In the two windows of a three-limb transformer core, the ends of the 15 kV windings face the earthed yokes across 40 mm, and this part puts solid insulation in front of the yoke at the top and bottom of each window. The window is 200 mm wide between the limbs and 600 mm high, and the core is 255 mm deep; a glass band 20 mm wide and 3 mm thick crosses the yoke's face, 28 mm from the window's middle, and carries the part, while an upright barrier 588 mm high stands between the upper and lower parts. The gap must withstand 38 kV AC and a 95 kV impulse in oil at up to 100 °C, and 800 parts are needed a year.

Over 40 the tests give on average only 38 / 40 = 0.95 kV/mm and 95 / 40 = 2.4. But the yoke's sheets have sharp edges, and loose fibres could string out from them toward the winding. A flat sheet across the yoke breaks that path.

I use pressboard 3 thick. With the 3 of the band it fills the (600 - 588) / 2 = 6 that the upright barrier leaves at each end, so the barrier stands between two shields without play.

The sheet is 255 deep, like the core, and 196 wide, which leaves 2 to each limb. Its corners have a radius of 10. It is cut on a steel-rule die, because a laser would char the edge, and carbon conducts just where the insulation ends.

The part in build123d (millimetres):

```python
"""Yoke shield. Covers the yoke in a window, opposite the ends of the HV windings."""

from build123d import *

PACKETS = ((200, 108), (190, 148), (180, 171), (165, 196), (150, 215), (130, 234), (100, 255))  # width of strip, depth of stack
STACK = PACKETS[-1][1]
BOARD_T = 3
YOKE_SHIELD = (196, STACK)


def plate(length, width, thickness, holes=(), corner=0):
    """A flat piece on z = 0, with holes as (x, y, diameter)."""
    with BuildPart() as piece:
        with BuildSketch() as blank:
            Rectangle(length, width)
            if corner:
                fillet(blank.vertices(), corner)
            for x, y, diameter in holes:
                with Locations((x, y)):
                    Circle(diameter / 2, mode=Mode.SUBTRACT)
        extrude(amount=thickness)
    return piece.part


result = plate(*YOKE_SHIELD, BOARD_T, corner=10)
```
